Our telescope is a solid glass block, and light from the scene could reach the sensor straight through it without touching the mirrors. Design the tube that stops this, together with a 24 mm mask on the middle of the block's front, which shuts the straight way down the tube's bore. The block has a ring groove in its rear face, 7.4 mm inside, 11.6 outside and 32 deep. Measured from the underside of the housing's floor, that rear face is at 4.0 mm. The floor's top is at 2.5, and it has a 17 mm hole on the axis, with the camera behind it.

The block is lowered over the tube by hand and may sit 0.15 mm off centre; the tube must never touch the glass, also at 15 g. Image light passes down the middle. Ten a year.

The tube has to fill the groove's depth without touching its walls. I make it 8.8 mm inside and 10.2 outside, which leaves 0.7 mm to the glass on either side, well over the 0.15 mm that the block may be off. It reaches 31.5 mm into the groove and stops 0.5 mm short of its end. Small bevels on the tip help it in.

A 20 mm flange, 0.8 thick, rests on the floor and stays 0.7 mm under the glass. Below it a 16.95 mm spigot enters the 17 mm hole by 1.5 mm, so the tube centres itself while its glue sets.

All of it is round, so it is turned in one piece from 6061. The 0.7 mm wall carries only its own weight. Black anodising takes the stray light without paint that could flake onto the optics.

CAD program (CadQuery, mm):

```python
"""Central baffle."""

import cadquery as cq

BOND, LEAD_IN = 0.05, 0.3  # play in a round seat that is bonded; chamfer where a fit is entered
SNOUT = (8.8, 10.2, 31.5)
SNOUT_BEVEL = 0.2
SNOUT_FLANGE = (20, 0.8)
SNOUT_SPIGOT = 1.5
BARREL_FLOOR = 2.5
GLASS_Z = 4
CAMERA_BORE = 17


def turned(profile):
    """Revolves a profile of (diameter, z) about z."""
    points = [(d / 2, z) for d, z in profile]
    return cq.Workplane("XZ").polyline(points).close().revolve(360, (0, 0), (0, 1))


def lead_in(d, z, way=1, inside=False):
    """The chamfer at the end z of a diameter d that goes on toward way."""
    return [(d + (2 if inside else -2) * LEAD_IN, z), (d, z + way * LEAD_IN)]


SNOUT_TOP = GLASS_Z + SNOUT[2]
SNOUT_OUTSIDE = [
    (SNOUT[1] - 2 * SNOUT_BEVEL, SNOUT_TOP),
    (SNOUT[1], SNOUT_TOP - SNOUT_BEVEL),
    (SNOUT[1], BARREL_FLOOR + SNOUT_FLANGE[1]),
    (SNOUT_FLANGE[0], BARREL_FLOOR + SNOUT_FLANGE[1]),
]
SNOUT_FOOT = [
    *lead_in(CAMERA_BORE - BOND, BARREL_FLOOR - SNOUT_SPIGOT),
    (CAMERA_BORE - BOND, BARREL_FLOOR),
    (SNOUT_FLANGE[0], BARREL_FLOOR),
]

tube = turned([
    (SNOUT[0], SNOUT_TOP - SNOUT_BEVEL),
    (SNOUT[0] + 2 * SNOUT_BEVEL, SNOUT_TOP),
    *SNOUT_OUTSIDE,
    *SNOUT_FOOT[::-1],
    (SNOUT[0], BARREL_FLOOR - SNOUT_SPIGOT),
])

result = tube
```
